Design the service door in the back of a patient lift's column. Behind it are the battery, fuse and plugs, so a technician must be able to take it off.

Measured up the column's rear face from its foot, the opening ends at 333 mm and is 102 mm wide. Two tabs behind it have M4 threads 12 mm either side of the middle, at 20 and 323 mm. Their faces lie 4.5 mm below the column's surface on its centre line; from there the surface falls away by 3° to each side.

The door carries three devices on its centre line, placed by the free space behind: an emergency stop for a standard 22.3 mm hole at 166 mm, an M8 charging socket at 88 mm and an M16 cable socket at 52 mm. Someone may hit the stop button with 100 N. The room is damp. Volume is 500 a year.

The stop button decides the section. It sits near the middle of a 303 mm span between the screw rows, so 100 N bends the door by about 7.6 N m. A flat 1.5 mm sheet would give way by nearly 10 mm there. With both long edges folded in to a depth of 12 mm, the deflection is about 0.2 mm, and the stress across the button's hole about 63 MPa.

So it is a shallow channel of 1.5 mm S235, laser cut, bent twice and powder coated. Its 100 mm width leaves 1 mm on each side of the opening, and its 329 mm length ends 1 mm below the top. The outer face then lies 3 mm below the column's surface on the centre line, and 0.3 mm below it at the opening's sides, where that surface has dropped by 2.7 mm.

All holes are cut in the flat: 22.3, 8.2 and 16.3 mm for the devices and four of 4.5 mm for the screws. None lies near a fold.

The part in FreeCAD (millimetres):

```python
"""Rear panel. The door to the battery, the fuse and the plugs."""

import FreeCAD as App
import Part
from FreeCAD import Vector

SIDES = (-1, 1)
LIGHT = 1.5
CLEAR = {3: 3.4, 4: 4.5, 5: 5.5, 6: 6.6, 8: 9}  # ISO 273 medium
PANEL_HALF = 50
PANEL_UP = (3, 332)
PANEL_RIB = 12
TAB_UP = (20, 323)
TAB_SCREW_Y = 12
STOP_AT, JACK_AT, CORD_AT = 166, 88, 52  # up the rear face


def rounded_block(half, bottom, top, radius):
    """A block as long as the panel, with its two long bottom edges rounded."""
    length = PANEL_UP[1] - PANEL_UP[0]
    block = Part.makeBox(2 * half, length, top - bottom, Vector(-half, PANEL_UP[0], bottom))
    edges = [e for e in block.Edges
             if abs(e.CenterOfMass.z - bottom) < 1e-4 and abs(e.CenterOfMass.x) > half - 1e-4]
    return block.makeFillet(radius, edges)


PANEL_SCREWS = [(side * TAB_SCREW_Y, up) for up in TAB_UP for side in SIDES]


def rear_panel():
    """Y runs up the rear face, Z inward. The stop button takes the 22.3 mm hole of IEC 60947-5-1."""
    outside = rounded_block(PANEL_HALF, 0, PANEL_RIB, 2 * LIGHT)
    inside = rounded_block(PANEL_HALF - LIGHT, LIGHT, PANEL_RIB + 1, LIGHT)
    panel = outside.cut(inside).removeSplitter()

    # round the free corners of both ribs
    tips = [e for e in panel.Edges
            if abs(e.CenterOfMass.z - PANEL_RIB) < 1e-4 and abs(e.Length - LIGHT) < 1e-4]
    panel = panel.makeFillet(3, tips)

    holes = [(0, STOP_AT, 22.3), (0, JACK_AT, 8.2), (0, CORD_AT, 16.3), *((y, up, CLEAR[4]) for y, up in PANEL_SCREWS)]
    return panel.cut([Part.makeCylinder(d / 2, LIGHT + 2, Vector(x, y, -1)) for x, y, d in holes])


result = rear_panel()
Part.show(result)
```
